This is the fixed foot of an industrial robot, bolted to a stand, with the turning joint on top. From the centre of its underside, the stand offers M16 bolts on a 296 mm square and 10 mm dowels at (145, 112) and (−145, −112). The joint's reducer needs a 200 mm centring seat 229 mm up and twelve M12 screws from below on a 164 mm circle, with cables passing up through the middle. At the back, 174 mm from the centre, a connector panel 192 mm wide covers heights of 30 to 192 mm, held by six M5 screws. An M12 screw 141 mm in front of the axis serves as the joint's end stop and takes 17 kN sideways. The robot tilts it with up to 5 kN m and twists it with 2.45 kN m. The robot is also lifted by its foot in a sling. 800 a year, for a dusty welding shop.

I need a stiff hollow tower with a cable room inside, and weight does no harm here. Grey iron, sand-cast, gives that cheaply at 800 a year.

The tower is a cone with walls of about 13 mm, on a foot 343 mm square and 22 mm thick. The panel's window, 152 mm wide, is its weakest section. Even there, with the thick pads on both sides of it, 5 kN m makes only about 5 MPa, so the wall is set by stiffness and casting.

The roof is machined on both sides to 24 mm, so the twelve screw heads sit square. A 130 mm hole lets the cables through. The stop screw's head is sunk 2 mm into the cast rim, so the wall of its counterbore catches it if it bends. Four M12 threads in the foot take lifting eyes. Joint faces carry 3 mm of stock, and the cone's slope serves as draft.

The model, in CadQuery:

```python
"""Base."""

import cadquery as cq

PITCH = {5: 0.8, 8: 1.25, 12: 1.75}
CLEARANCE = {6: 6.6, 12: 13.5, 16: 18}
COUNTERBORE = {12: 19.5, 16: 26}
STOCK = 3  # machining stock on castings
LEAD_IN = 0.5  # chamfer on seats, spigots and shaft ends
CHANNEL_T = 6
DOUBLER_T = 12
FOOT, FOOT_T = 343, 22
FOOT_PITCH = 296
BASE_H, BASE_ROOF = 232, 205
PANEL_X = -174
PANEL_SPOTS = [(z, y) for y in (-85, 85) for z in (42, 111, 180)]
FOOT_DOWELS, FOOT_DOWEL_D, FOOT_DOWEL_L = [(s * 145, s * 112) for s in (-1, 1)], 10, 32
EARTH_BOLT = (16, -60)  # for the cell's earth lead
J1_STOP_R = 141  # the head of this screw stops the turret's dog
J1_CARRIER_D = 200
J1_CARRIER_Z = 305 - 76
DOG_FACE = -136
MARK_D, MARK_DEPTH = 3, 1.5


def section(width, depth, r, at):
    """A rounded rectangle, centred at a point."""
    return cq.Sketch().rect(width, depth).vertices().fillet(r).moved(cq.Location(at))


def turned(corners):
    """Revolves corners (radius, z) or (radius, z, fillet) about the z axis."""
    profile = cq.Sketch().polygon([c[:2] for c in corners + corners[:1]])
    for corner in corners:
        if len(corner) == 3:
            u, v, r = corner
            profile = profile.reset().vertices(cq.selectors.NearestToPointSelector((u, v, 0))).fillet(r)
    return cq.Workplane("XZ").placeSketch(profile).revolve(360, (0, 0, 0), (0, 1, 0))


def tapped(part, face, spots, size, depth):
    """Tapped holes; the tap drill runs two pitches further."""
    return (
        part.copyWorkplane(face)
        .pushPoints(spots)
        .hole(size, depth)
        .pushPoints(spots)
        .hole(size - PITCH[size], depth + 2 * PITCH[size])
    )


def base_casting():
    foot = (
        cq.Workplane()
        .placeSketch(
            section(FOOT, FOOT, 20, (0, 0, -STOCK)),
            section(FOOT - 1.6, FOOT - 1.6, 19.2, (0, 0, FOOT_T)),
        )
        .loft(ruled=True)
        .faces(">Z")
        .edges()
        .fillet(3)
    )
    body = turned([
        (0, 10), (167.4, 10), (167.4, FOOT_T - 0.2), (164.2, FOOT_T + 0.3, 3),
        (151, BASE_H - 2, 10), (126, BASE_H - 2), (124, BASE_H + STOCK), (0, BASE_H + STOCK),
    ])

    # connector box
    length, width = -60 - (PANEL_X - 5.5), 212
    x = -60 - length / 2
    connector_box = (
        cq.Workplane()
        .placeSketch(
            section(length, width, 12, (x, 0, -STOCK)),
            section(length - 7.2, width - 7.2, 8.4, (x, 0, 198)),
            section(length - 20, width - 20, 6, (x, 0, 204)),
        )
        .loft(ruled=True)
    )

    cavity = turned([
        (0, -5), (153, -5), (139, BASE_ROOF + 2, 12), (99, BASE_ROOF + 2),
        (96, BASE_ROOF - STOCK), (0, BASE_ROOF - STOCK),
    ])
    roof_opening = cq.Workplane(origin=(0, 0, 190)).circle(62).extrude(50)

    # boss under the stop screw
    boss = turned([(0, -32), (10, -32, 4), (13, -12), (0, -12)]).translate((J1_STOP_R - 4, 0, BASE_H - 4))

    # window behind the panel
    window = cq.Workplane().box(100, 152, 134).edges("|X").fillet(10).translate((-150, 0, 111))

    return foot.union(body).union(connector_box).cut(cavity).cut(roof_opening).union(boss).cut(window)


def make_base():
    # milled faces: underside, top and panel side
    milled = cq.Workplane().box(400, 400, BASE_H, centered=(False, True, False)).translate((PANEL_X, 0, 0))
    part = base_casting().intersect(milled)

    # seats for the reducer's carrier
    r = J1_CARRIER_D / 2
    part = part.cut(turned([
        (0, BASE_H + 20), (r + LEAD_IN, BASE_H + 20), (r + LEAD_IN, BASE_H), (r, BASE_H - LEAD_IN),
        (r, J1_CARRIER_Z), (65 + LEAD_IN, J1_CARRIER_Z), (65, J1_CARRIER_Z - LEAD_IN),
        (65, BASE_H - 35), (0, BASE_H - 35),
    ]))
    # back face for the carrier's screws
    part = part.cut(cq.Workplane(origin=(0, 0, BASE_ROOF - 6)).circle(100).extrude(6))
    part = (
        part.copyWorkplane(cq.Workplane(origin=(0, 0, BASE_H)))
        .polarArray(82, 15, 360, 12)
        .hole(CLEARANCE[12], BASE_H - BASE_ROOF)
    )

    # foot screws, clamping holes and sling threads
    part = (
        part.copyWorkplane(cq.Workplane(origin=(0, 0, FOOT_T)))
        .rarray(FOOT_PITCH, FOOT_PITCH, 2, 2)
        .cboreHole(CLEARANCE[16], COUNTERBORE[16], 2)
        .rarray(316, 244, 2, 2)
        .hole(CLEARANCE[6])
        .rarray(236, 304, 2, 2)
        .hole(12)
    )
    part = part.cut(
        cq.Workplane()
        .pushPoints(FOOT_DOWELS)
        .circle(FOOT_DOWEL_D / 2)
        .extrude(FOOT_DOWEL_L - CHANNEL_T - DOUBLER_T + 1)
    )

    # panel screws and earth bolt
    panel_side = cq.Workplane("ZY", origin=(PANEL_X, 0, 0))
    part = tapped(part, panel_side, PANEL_SPOTS, 5, 12)
    part = tapped(part, panel_side, [EARTH_BOLT], 8, 18)

    # stop screw
    part = part.cut(
        cq.Workplane(origin=(J1_STOP_R, 0, BASE_H - 4)).circle(COUNTERBORE[12] / 2).extrude(5)
    )
    part = tapped(part, cq.Workplane(origin=(0, 0, BASE_H - 4)), [(J1_STOP_R, 0)], 12, 19)

    # zero mark
    mark = turned([(0, -MARK_DEPTH), (MARK_D / 2, 0.3 * MARK_D - MARK_DEPTH), (MARK_D / 2, 1), (0, 1)])
    return part.cut(mark.translate((DOG_FACE - 3, 0, BASE_H - 2)))


result = make_base()
```
